Two upright steel plates form the sides of a machine's column, with their inner faces 342 mm apart. At the rear, once at the foot and once at the top, a cross member is welded between them. It holds the plates apart when somebody pushes one of them with 500 N, and gives the tabs of the screwed-on covers something to be welded to. It may take up to 30 mm of the opening's edge in height and depth. The frame is painted after welding; 400 members a year.

A spacer with flat faces for tabs suggests square tube. In S235 at 25 x 25 x 2 it stays inside the 30 mm allowed and has 177 mm2 of section, so a push of 500 N is under 3 MPa. Stiffness for handling and welding matters more than strength, and a tube has it in both directions.

It is sawn square to 342 mm, the distance between the plates. Welding all round shuts both ends, and the heated air inside would blow through the last of the seam; a 4 mm vent in one wall lets it out. There is nothing else to machine, and the same piece serves at foot and top.

CAD program (FreeCAD, mm):

```python
"""Tie tube."""

import FreeCAD as App
import Part
from FreeCAD import Vector

VENT = 4
BAR_WALL = 2
FRAME_W, CHEEK_T = 350, 4
INSIDE = FRAME_W - 2 * CHEEK_T
TIE = 25


def rounded_bar(size, radius, length):
    """Square bar along X, centred on the origin, with rounded long edges."""
    bar = Part.makeBox(length, size, size, Vector(-length / 2, -size / 2, -size / 2))
    long_edges = [e for e in bar.Edges if abs(e.CenterOfMass.x) < 0.001]
    return bar.makeFillet(radius, long_edges)


size = TIE
wall = BAR_WALL
length = INSIDE
vent = True

tube = rounded_bar(size, wall + 1, length).cut(rounded_bar(size - 2 * wall, 1, length))
if vent:
    # Runs past both sides of the lower wall
    tube = tube.cut(Part.makeCylinder(VENT / 2, 2 * wall, Vector(0, 0, -size / 2 - wall / 2)))

result = tube
Part.show(result)
```
